Design the body of a plug-on encoder for a servo motor. z is zero at its mounting face and runs away from the motor; y is up.
- Motor: 25 H7 bore from z -9 to -5; four M3 screws on an 82 circle, from 45°.
- A loose coupling slider, 16 across, spans z -11 to 0.5. It must be centred as the encoder goes on, and float 0.4 each way. The encoder shaft's tongue enters it, from z -3.5; the head behind the tongue, also 16 across, turns as far back as z 2.5.
- Two bearings, 8 × 16 × 5, at z 3 and 11, glued in; a spring, 15.6 across and 1.5 high, preloads the second with 16 N.
- Detector board: underside z 15.1, M2 screws at x ±12, y -20. It begins at y -13.
- Code disc, 39 across, from z 18.
- Dust ring, 72 across; three M3 screws on a 66 circle, from +y.
- Two leads pass at x -37.5, y ±1.
- Space: 93 across. Up to 100 °C; 20,000 a year.

Plate, pilot, hub and posts come together in one A380 die casting, and the fits and faces are then machined.

The pilot is 24.98 mm and reaches z -10.5, past the motor's bore. Its inside is a 16.8 mm guide, which gives the slider its 0.4 mm each way. A funnel, 2 mm wide at 30°, opens the front and gathers a slider that hangs off centre.

Both bearing seats are 16.02 mm, room for the glue. Between them a shoulder with a 14 mm bore is left from z 8 to 9.5: the first bearing stops on one side and the spring rests on the other. The hub round them is 24 mm, so its wall is 4 mm and it stays 1 mm clear of the detector board.

The plate is 90 mm across and 5 thick, enough thread for the dust ring's screws. Two posts, faced at z 15.1, set the detector's height. An 8 mm notch in the rim lets the leads by.

CAD program (FreeCAD, mm):

```python
"""Encoder housing."""

import math
import FreeCAD as App
import Part
from FreeCAD import Vector

STOCK = 0.5
BOSS_DRAFT = 3
LEAD_IN = 0.5
SMALL_LEAD = 0.3
CLEAR = {3: 3.4, 4: 4.5, 5: 5.5}
PITCH = {2: 0.4, 3: 0.5, 4: 0.7, 5: 0.8}
POST_D = 6.5
TAPPED = {"tie": (5, 14), "cap": (4, 8.5), "encoder": (3, 6), "earth": (4, 6), "receptacle": (3, 6),
          "detector": (2, 5.5), "tip": (3, 6)}  # thread and depth of blind holes
COUPLING_D = 16
LEAD_ANGLE = 30
GUIDE_D, FUNNEL = COUPLING_D + 0.8, 2  # the pilot's bore centres the slider before the tongue meets it
ENCODER_D, ENCODER_T, ENCODER_PCD, LEAD_NOTCH = 90, 5, 82, 8
ENCODER_PILOT_D, ENCODER_PILOT_H, ENCODER_HUB_D = 25, 10.5, 24
ENCODER_BEARING = (8, 16, 5)
ENCODER_SHOULDER_D = 14
ENCODER_SEAT_D = ENCODER_BEARING[1] + 0.02  # room for retaining compound
ENCODER_BEARING_AT = 3
SPACER_L = 3
ENCODER_SPRING = (12.4, 15.6, 0.2, 1.5)  # bore, outside, strip and fitted height; 1.9 high when free
SPACER_AT = ENCODER_BEARING_AT + ENCODER_BEARING[2]
ENCODER_SPRING_AT = SPACER_AT + SPACER_L - ENCODER_SPRING[3]
ENCODER_HUB_H = SPACER_AT + SPACER_L + ENCODER_BEARING[2]
HUB_FLANGE = 2
PHOTO_ARRAY, READ_GAP = (5, 5, 0.9), 0.4  # the detector board's photo chip, and its gap to the code disc
RING_D = 72
RING_PCD = 66
BOARD_T = 1.6
DETECTOR_AT = ENCODER_HUB_H + HUB_FLANGE - READ_GAP - PHOTO_ARRAY[2] - BOARD_T
DETECTOR_SCREWS = [(-12, -20), (12, -20)]


def slope(angle):
    return math.tan(math.radians(angle))


def circle_of(pcd, count, start=0):
    angles = [math.radians(start + 360 * k / count) for k in range(count)]
    return [(pcd / 2 * math.cos(a), pcd / 2 * math.sin(a)) for a in angles]


ENCODER_HOLES = circle_of(ENCODER_PCD, 4, 45)
RING_HOLES = circle_of(RING_PCD, 3, 90)


def revolved(corners):
    """A closed half section of (radius, z) corners, revolved about Z."""
    points = [Vector(r, 0, z) for r, z in corners]
    face = Part.Face(Part.makePolygon(points + points[:1]))
    return face.revolve(Vector(0, 0, 0), Vector(0, 0, 1), 360)


def discs(places, diameter, height, z=0):
    return [Part.makeCylinder(diameter / 2, height, Vector(x, y, z)) for x, y in places]


def slot(x, length, width, z):
    """The outline of a slot along X, centred at x, from its centre distance and width."""
    left, right, r = x - length / 2, x + length / 2, width / 2
    return Part.Wire([
        Part.LineSegment(Vector(left, -r, z), Vector(right, -r, z)).toShape(),
        Part.Arc(Vector(right, -r, z), Vector(right + r, 0, z), Vector(right, r, z)).toShape(),
        Part.LineSegment(Vector(right, r, z), Vector(left, r, z)).toShape(),
        Part.Arc(Vector(left, r, z), Vector(left - r, 0, z), Vector(left, -r, z)).toShape(),
    ])


def tapped(name, places, top):
    """Blind tapped holes, drilled two pitches deeper than the thread."""
    thread, depth = TAPPED[name]
    core, drilled = (thread - PITCH[thread]) / 2, depth + 2 * PITCH[thread]
    section = [(0, 0), (thread / 2, 0), (thread / 2, depth), (core, depth), (core, drilled), (0, drilled + core * slope(20))]
    hole = revolved([(r, -z) for r, z in section])
    return [hole.translated(Vector(x, y, top)) for x, y in places]


def encoder_casting():
    """The encoder housing as it leaves the die, parted at the back of its plate."""
    rim, pilot, hub = ENCODER_D / 2, ENCODER_PILOT_D / 2 + STOCK, ENCODER_HUB_D / 2
    seat, shoulder = ENCODER_BEARING[1] / 2 - STOCK, ENCODER_SHOULDER_D / 2 - STOCK
    front, back = SPACER_AT - STOCK, ENCODER_SPRING_AT + STOCK
    casting = revolved([(GUIDE_D / 2 - 0.3, -ENCODER_PILOT_H), (pilot - 0.15, -ENCODER_PILOT_H), (pilot + 0.15, -STOCK), (rim - 0.15, -STOCK), (rim, ENCODER_T),
                        (hub + 0.3, ENCODER_T), (hub, ENCODER_HUB_H), (seat + 0.2, ENCODER_HUB_H), (seat - 0.2, back),
                        (shoulder + 0.1, back), (shoulder - 0.1, front), (seat - 0.2, front)])
    hub_foot = [e for e in casting.Edges
                if isinstance(e.Curve, Part.Circle) and abs(e.Curve.Radius - (hub + 0.3)) < 1e-6]
    casting = casting.makeFillet(1, hub_foot)

    height = DETECTOR_AT + STOCK - ENCODER_T
    posts = [Part.makeCone(POST_D / 2, POST_D / 2 - height * slope(BOSS_DRAFT), height, Vector(x, y, ENCODER_T))
             for x, y in DETECTOR_SCREWS]
    casting = casting.multiFuse(posts).removeSplitter()

    # notch for the two leads
    length = ENCODER_D - RING_D - LEAD_NOTCH
    draft = (ENCODER_T + STOCK) * slope(BOSS_DRAFT)
    notch = Part.makeLoft([slot(-rim, length, LEAD_NOTCH, ENCODER_T),
                           slot(-rim, length, LEAD_NOTCH + 2 * draft, -STOCK)], True, True)
    return casting.cut(notch)


pilot, guide, seat, shoulder, edge = ENCODER_PILOT_D / 2 - 0.01, GUIDE_D / 2, ENCODER_SEAT_D / 2, ENCODER_SHOULDER_D / 2, SMALL_LEAD
housing = encoder_casting()
housing = housing.cut(revolved([(ENCODER_D, 0), (pilot, 0), (pilot, LEAD_IN - ENCODER_PILOT_H), (pilot - LEAD_IN, -ENCODER_PILOT_H),
                                (ENCODER_D, -ENCODER_PILOT_H)]))
# funnel and guide for the slider, and the bearings' seats
housing = housing.cut(revolved([(0, -ENCODER_PILOT_H), (guide + FUNNEL, -ENCODER_PILOT_H), (guide, FUNNEL / slope(LEAD_ANGLE) - ENCODER_PILOT_H),
                                (guide, ENCODER_BEARING_AT - 1), (seat, ENCODER_BEARING_AT), (seat, SPACER_AT), (shoulder, SPACER_AT),
                                (shoulder, ENCODER_SPRING_AT), (seat, ENCODER_SPRING_AT), (seat, ENCODER_HUB_H - edge), (seat + edge, ENCODER_HUB_H),
                                (0, ENCODER_HUB_H)]))
housing = housing.cut(discs(DETECTOR_SCREWS, POST_D, STOCK, DETECTOR_AT))
housing = housing.cut(discs(ENCODER_HOLES, CLEAR[3], ENCODER_T))
housing = housing.cut(discs(RING_HOLES, 3, ENCODER_T))
housing = housing.cut(tapped("detector", DETECTOR_SCREWS, DETECTOR_AT))

result = housing.removeSplitter()
Part.show(result)
```
